The backrest of a folding outdoor chair is a panel stretched between two uprights, 530 mm apart from centre to centre. Each has a groove down the middle of its front that holds a beaded edge strip. Heights are from the back's hinge axis. The uprights end at +361 mm. At -60 mm the panel meets the seat's panel, which runs on rearward underneath, and the two are joined there. Below the axis the steel hinge plates, from 252 mm off the centre outward, come forward through the panel's plane. A heater lead of two 1.4 mm cores passes through at +57 mm, 90 mm right of centre as seen from the front. A heavy sitter can push with up to about 400 N before the chair tips. The panel folds with the chair, gets wet and freezes; 20,000 are needed yearly.

Cloth folds with the frame, weighs little and gives to the sitter's back. I choose coated polyester, 1 mm thick, cut with a steel-rule die and sewn.

The panel is 531 mm wide, so its edges end over the two grooves, where the beaded strips are sewn on. With 40 mm of sag the push makes a tension of roughly 1 N/mm x 530 / (8 x 40) = 1.7 N per mm of height. It spreads along the whole edge and needs no eyelets.

At the bottom the cloth turns rearward and runs on for 12 mm, flat on the seat's panel, as a seam allowance. Both lower corners are cut away from 2 mm below the hinge axis and 235 mm off the centre, which clears the plates by 17 mm. The cut's inner corner has an 18 mm radius so that it doesn't start a tear. A 6 mm hole passes the heater lead.

The part in CadQuery (millimetres):

```python
"""Back sling. Its foot turns rearward and is sewn to the seat's panel."""

from math import radians, tan, sin, cos
import cadquery as cq

SIDES = (-1, 1)
CROWN = (-10, 450)
RAIL_X = 265
RAIL_BEND = 420
RAIL_SLOPE = 7
RAIL_H = 30
BACK_PIVOT = (215, 504)
RECLINE = 4
UPRIGHT_UP = 361
CLOTH_T = 1
TAPE_T = 0.5
SEAM = 12
CREASE_R = 2
NOTCH_X = 235
NOTCH_BACK = -2
NOTCH_R = 18
LEAD_X = 90
BACK_LEAD = 57
LEAD_HOLE = 6
CLOTH_UNDER = RAIL_H / 2 + CLOTH_T
CLOTH_MID = CLOTH_UNDER + CLOTH_T / 2
CLOTH_W = 2 * RAIL_X + CLOTH_T
seat_at = cq.Location((0, *CROWN))
back_at = cq.Location((0, *BACK_PIVOT), (90 - RECLINE, 0, 0))

# The seam line leaves the rear end of the rail's arc and meets the back's cloth at the crease
seam_start = (
    back_at.inverse
    * seat_at
    * cq.Location((0, 0, -RAIL_BEND), (-RAIL_SLOPE, 0, 0))
    * cq.Location((0, 0, RAIL_BEND + CLOTH_MID + CLOTH_T))
)
_, seam_y, seam_z = seam_start.toTuple()[0]
FOOT_TURN = radians(90 + RECLINE - RAIL_SLOPE)
CREASE = seam_y - (seam_z - CLOTH_MID) / tan(FOOT_TURN)
SLING_TOP = UPRIGHT_UP - TAPE_T


def on_foot(distance):
    """A point (y, z) on the foot's middle line, from the crease."""
    return CREASE - distance * cos(FOOT_TURN), CLOTH_MID - distance * sin(FOOT_TURN)


# The cloth, from its top edge down and round the crease
bend = CREASE_R * tan(FOOT_TURN / 2)
path = (
    cq.Workplane("YZ")
    .moveTo(SLING_TOP, CLOTH_MID)
    .lineTo(CREASE + bend, CLOTH_MID)
    .tangentArcPoint(on_foot(bend), relative=False)
    .lineTo(*on_foot(SEAM))
)
sling = (
    cq.Workplane("XZ", origin=(0, SLING_TOP, CLOTH_MID))
    .rect(CLOTH_W, CLOTH_T)
    .sweep(path)
)

# What the die takes out of a panel: both cut-outs, and the hole for the heater's lead
notches = (
    cq.Workplane("XY", origin=(0, NOTCH_BACK - 50, CLOTH_MID - 2 * SEAM))
    .pushPoints([(side * (NOTCH_X + 50), 0) for side in SIDES])
    .rect(100, 100)
    .extrude(4 * SEAM)
    .edges("|Z")
    .fillet(NOTCH_R)
)
lead_hole = (
    cq.Workplane("XY", origin=(LEAD_X, BACK_LEAD, CLOTH_MID))
    .circle(LEAD_HOLE / 2)
    .extrude(1.5 * CLOTH_T, both=True)
)

result = sling.cut(notches).cut(lead_hole)
```
